Design the loose shelf for folded clothes in a wardrobe's narrow bay. There are four in each wardrobe, so 24,000 a year.

- Bay: 513.5 mm between its walls, 580 mm from the carcass front to the back panel.
- A batten on the left wall, 22 mm thick, takes up the first 64 mm of depth.
- The shelf lies on four pins, two on each wall, 101 and 549 mm behind the carcass front. Each has a ledge 12 mm wide reaching 14 mm from the wall, and a 2 mm plate against the wall that rises beside the shelf's end.
- Load: 200 N spread evenly; sag no more than 1/200 of the span.
- The buyer tilts it in from the front and may move it later, without tools.

A loose shelf should go in without anyone checking which edge is the front. I make it square, 507.5 × 507.5 mm, from 16 mm MDF, sawn and painted, with no holes or notches.

The width leaves 3 mm at each wall: 2 mm for the pin's plate and 1 mm of play. Each ledge still carries 11 mm of shelf, and the rising plates keep the shelf centred and the pins in their holes.

The same size suits the depth. Placed 66 mm behind the carcass front, the shelf clears the batten by 2 mm and the back by 6.5 mm, and covers both rows of pins. A full-depth shelf would need a notch and could lie only one way round.

At a modulus of 2,000 MPa, 200 N over about 500 mm bends it by roughly 1 mm as a beam. Bending between the front and rear pins adds about 0.6 mm; the limit is 2.5 mm.

The part in OpenSCAD (millimetres):

```openscad
// Narrow shelf.

$fn = 96;

BOARD = 16;
SIDE_SET = 3;  // the sides stand this far inside the pilasters' outer edges
SHELF_PLAY = 3;
PILASTER_W = 41;
DOOR_W = 492;
GAP = 3;
CUP_K = 6;
OVERLAY_EDGE = -3.5;
OPENING = 3 * DOOR_W + 4 * GAP;
BODY_W = OPENING + 2 * PILASTER_W;
CARCASS_W = BODY_W - 2 * SIDE_SET;
INNER_W = CARCASS_W - 2 * BOARD;
PART_X = -DOOR_W / 2 + CUP_K - OVERLAY_EDGE - BOARD / 2;
WALL_LEFT = -INNER_W / 2;
WALL_NARROW = PART_X - BOARD / 2;
NARROW_W = WALL_NARROW - WALL_LEFT;
SHELF_W = NARROW_W - 2 * SHELF_PLAY;

cube([SHELF_W, SHELF_W, BOARD], center = true);
```
